The wearer of a walking exoskeleton steps into it in ordinary shoes. Design the cup that holds the shoe's heel on the footplate.

Put the origin on the plate's top face, on the shoe's middle line and level with the ankle; y points back. The plate's round heel ends at y = 85, and is 106 mm wide. It has M4 threads, 5 mm deep, at x = ±30, y = -32 and y = 12. Shoe heels are up to 90 mm wide and differ in shape. The ankle joint begins 57 mm to one side.

A strap over the instep is riveted to each side with two 4 mm rivets: one at y = -12, 30 mm up, the other 12 mm further down the strap, which leans back by 25 degrees from upright as it goes down.

The heel lands with the weight of a 100 kg person, but the plate carries that. The foot must go in and out easily. Indoor use; 200 a year.

Shoes vary, so the cup should give a little at the heel and stay firm where the strap pulls. Printed PA12 allows both in one piece, and needs no mould for 200 a year.

The walls are 3 mm thick and 94 mm apart inside, for shoes up to 90 mm. Below 11 mm they draw in, but only to 91 mm inside at the floor and 96 mm outside at the plate. If they drew in to 86 mm at the floor, a square-edged heel 90 mm wide would hang 3.5 mm above it, and wedge the walls apart under the wearer's weight. The back is rounded and ends at y = 82, just inside the plate. A keyhole split at the back parts the wall into two tabs, which spring open for a wide heel.

The rim is not level. It stands 84 mm high behind the heel, dips at the sides, rises again round the strap's rivets and falls toward the front, where the foot slides in. The rivet holes are 4.2 mm and go through both sides, so the cup suits either foot.

The floor is 4 mm thick and lies on the plate, which takes the wearer's weight. Underneath it is relieved to a 2 mm skin between ribs. Four countersunk holes keep the M4 heads flush under the shoe.

CAD program (CadQuery, mm):

```python
"""Heel cup."""

import math
import cadquery as cq

HEEL_Y = 85
HEEL_SCREWS = [(x, y) for x in (-30, 30) for y in (-32, 12)]
HEEL_HALF, HEEL_WALL, HEEL_FLOOR, HEEL_SKIN, INSTEP_RIVET, INSTEP_TILT = 50, 3, 4, 2, (-12, 30), 25   # the upper of each strap's two rivets
ANCHOR_PITCH = 12
CLEAR = {3: 3.4, 4: 4.5, 5: 5.5, 6: 6.6, 8: 9}


def polar(r, degrees):
    return r * math.cos(math.radians(degrees)), r * math.sin(math.radians(degrees))


def plan(z, inset):
    x, back, front, r = HEEL_HALF - inset, -52 - inset, HEEL_Y - 3 - inset, 48 - inset
    u, v = polar(r, 45)
    return (
        cq.Workplane("XY", origin=(0, 0, z))
        .moveTo(-x, back)
        .lineTo(x, back)
        .lineTo(x, front - r)
        .threePointArc((x - r + u, front - r + v), (x - r, front))
        .lineTo(r - x, front)
        .threePointArc((r - x - u, front - r + v), (-x, front - r))
        .close()
        .val()
    )


outside = cq.Solid.makeLoft([plan(z, inset) for z, inset in ((0, 2), (10, 0), (100, 0))], True)
inside = cq.Solid.makeLoft(
    [plan(z, inset + HEEL_WALL) for z, inset in ((HEEL_FLOOR, 1.5), (11, 0), (100, 0))], True
)   # a square 90 mm heel reaches the floor

side = (
    cq.Workplane("YZ")
    .polyline([(-52, 0), (90, 0), (90, 84), (58, 84), (34, 56), (-8, 80), (-52, 52)])
    .close()
    .extrude(60, both=True)
)
for y, z, r in ((58, 84, 14), (34, 56, 16), (-8, 80, 24), (-52, 52, 20)):
    side = side.edges(cq.selectors.NearestToPointSelector((0, y, z))).fillet(r)

# the split lets the heel tabs spring
low, low_r, high, high_r = 38, 11, 88, 2
lean = math.degrees(math.asin((low_r - high_r) / (high - low)))
(u0, v0), (u1, v1) = polar(low_r, lean), polar(high_r, lean)
split = (
    cq.Workplane("XZ", origin=(0, 60, 0))
    .moveTo(u0, low + v0)
    .threePointArc((0, low - low_r), (-u0, low + v0))
    .lineTo(-u1, high + v1)
    .threePointArc((0, high + high_r), (u1, high + v1))
    .close()
    .extrude(-30)
)

# ribbed underneath
pockets = (
    cq.Workplane("XY", origin=(0, 11, 0))
    .rarray(24, 28, 2, 4)
    .rect(22, 26)
    .extrude(HEEL_FLOOR - HEEL_SKIN)
    .edges("|Z")
    .fillet(2)
)

rivets = []
for down in (0, ANCHOR_PITCH):
    dy, dz = polar(down, 90 + INSTEP_TILT)
    rivets.append((INSTEP_RIVET[0] - dy, INSTEP_RIVET[1] - dz))
rivet_holes = cq.Workplane("YZ").pushPoints(rivets).circle(4.2 / 2).extrude(HEEL_HALF, both=True)

result = (
    cq.Workplane(obj=outside)
    .cut(cq.Workplane(obj=inside))
    .intersect(side)
    .cut(split)
    .cut(pockets)
    .copyWorkplane(cq.Workplane("XY", origin=(0, 0, HEEL_FLOOR)))
    .pushPoints(HEEL_SCREWS)
    .cskHole(CLEAR[4], 2.24 * 4, 90)   # For ISO 10642.
    .cut(rivet_holes)
)
```
